This is the planing bottom, ahead of the step, of a 570 g radio-controlled flying boat. x is measured from the nose tip (aft is negative), z up from the keel, in mm.

- Underside: level at z 0.1 from x -540 to -450; then radius 3,800 through 3.5°, 8 straight, and radius 900 through 10.7°, up to the nose block at x -44, z 33.5. A thin cloth skin covers it.
- Edges flush with the hull sides' outer faces: half width 27 at x -44, growing on radius 1,100 to 50 at x -268; 50 to x -290; then radius 2,400 to 37 at x -540.
- The sides stand on its upper face, at most 88 apart inside. So do bulkheads at x -267 to -261 and -540 to -534.
- Landing: 19 N upward on any 100 mm of length.
- Fresh water; 100 a year.

The panel has to span 88 mm between the sides and weigh almost nothing. I use 6 mm polystyrene foam. A landing of 19 N on 100 mm of length bends it with 0.19 x 88 / 8 = 2.1 N mm per mm, which is 0.35 MPa in the bare sheet. That is close to the foam's 0.4 MPa or so, and the cloth skin gives the reserve. A 3 mm sheet would see four times as much and break.

It is cut flat and curved over a form. The tightest bend, radius 900, strains the faces by only 3 / 900 = 0.3%, so the sheet takes it without cracking. The ends are square to the curve, to butt on the nose block and finish at the step. There are no openings: nothing needs to pass through the planing surface.

CAD program (build123d, mm):

```python
"""Fore bottom."""

import math
from build123d import *

SHEET = 6
CLOTH = 0.1  # glass cloth on the planing bottom
CROWN_Z = 100.5
STEP_X = -540
BOTTOM_LEGS = [90, (3800, 3.5), 8, (900, 10.7)]
HALF_BEAM, BEAM_X, BOW_R, BOW_ANGLE = 50, -268, 1100, 12
PLAN_LEGS = [(BOW_R, BOW_ANGLE), 22, (2400, 6.8), 203]
STERN_X = -835
FIN_HALF = 1.5 * SHEET


def sin(a):
    return math.sin(math.radians(a))


def cos(a):
    return math.cos(math.radians(a))


def ahead(p, heading, distance):
    return (p[0] + distance * cos(heading), p[1] + distance * sin(heading))


class Course:
    """A fair line of straights and tangent arcs."""

    def __init__(self, start, heading, legs):
        self.start, self.heading = start, heading
        self.legs = [(math.radians(abs(leg[1])) * leg[0], leg[1]) if isinstance(leg, tuple) else (leg, 0) for leg in legs]
        self.knots = [sum(run for run, _ in self.legs[:k]) for k in range(len(legs) + 1)]
        self.length = self.knots[-1]

    def at(self, s, left=0):
        """Point and heading s along the line and so far to its left; past its ends it runs on straight."""
        p, heading = ahead(self.start, self.heading, min(s, 0)), self.heading
        for (run, turn), knot in zip(self.legs, self.knots):
            part = min(max(s - knot, 0), run)
            angle = turn * part / run
            p = ahead(p, heading + angle / 2, 2 * run / math.radians(turn) * sin(angle / 2) if turn else part)
            heading += angle
        return ahead(ahead(p, heading, max(s - self.length, 0)), heading + 90, left), heading

    def where(self, x, left=0):
        """How far along the line station x lies."""
        s = self.length / 2
        for _ in range(12):
            p, heading = self.at(s, left)
            s += (x - p[0]) / cos(heading)
        return s

    def value(self, x, left=0):
        return self.at(self.where(x, left), left)[0][1]

    def draw(self, s0, s1, left=0):
        stops = [s0, *(k for k in self.knots if s0 + 0.01 < k < s1 - 0.01), s1]
        edges = []
        for a, b in zip(stops, stops[1:]):
            (p, first), (m, _), (q, last) = (self.at(s, left) for s in (a, (a + b) / 2, b))
            edges.append(Edge.make_three_point_arc(p, m, q) if abs(last - first) > 0.01 else Edge.make_line(p, q))
        return edges

    def band(self, s0, s1, near, far):
        """The strip between two parallels of the line, with square ends."""
        ends = [Edge.make_line(self.at(s, near)[0], self.at(s, far)[0]) for s in (s0, s1)]
        return Face(Wire(self.draw(s0, s1, near) + self.draw(s0, s1, far) + ends))

    def seat(self, x, left=0):
        """A place on a side-view line: x forward along it, z up from it."""
        (px, pz), heading = self.at(self.where(x), left)
        return Location((px, 0, pz), (0, -(heading if cos(heading) > 0 else heading - 180), 0))

    def wall(self, x, z):
        """A place on a line seen from above: x forward along it, y up, z inboard."""
        p, heading = self.at(self.where(x))
        return Plane((*p, z), ahead((0, 0), heading, -1), ahead((0, 0), heading + 90, 1))


BOTTOM = Course((STEP_X, CLOTH), 0, BOTTOM_LEGS)  # underside; left is up
PLAN = Course((BEAM_X + BOW_R * sin(BOW_ANGLE), HALF_BEAM - BOW_R * (1 - cos(BOW_ANGLE))), 180 - BOW_ANGLE, PLAN_LEGS)  # left side; left is inboard


def hull_plan():
    """The hull seen from above, out to the stern post."""
    tail = PLAN.length + (PLAN.at(PLAN.length)[0][1] - FIN_HALF) / -sin(PLAN.at(PLAN.length)[1])
    with BuildSketch() as plan:
        with BuildLine():
            add(PLAN.draw(0, tail))
            Polyline(PLAN.at(tail)[0], (STERN_X - SHEET, FIN_HALF), (STERN_X - SHEET, 0), (PLAN.start[0], 0), PLAN.start)
        make_face()
        mirror(about=Plane.XZ)
    return plan.sketch


course = BOTTOM
s0 = 0
s1 = BOTTOM.length
near = 0
far = SHEET
plan = hull_plan()

with BuildPart() as sheet:
    with BuildSketch(Plane.XZ):
        add(course.band(s0, s1, near, far))
    extrude(amount=2 * HALF_BEAM, both=True)
    extrude(plan, amount=2 * CROWN_Z, both=True, mode=Mode.INTERSECT)

result = sheet.part
```
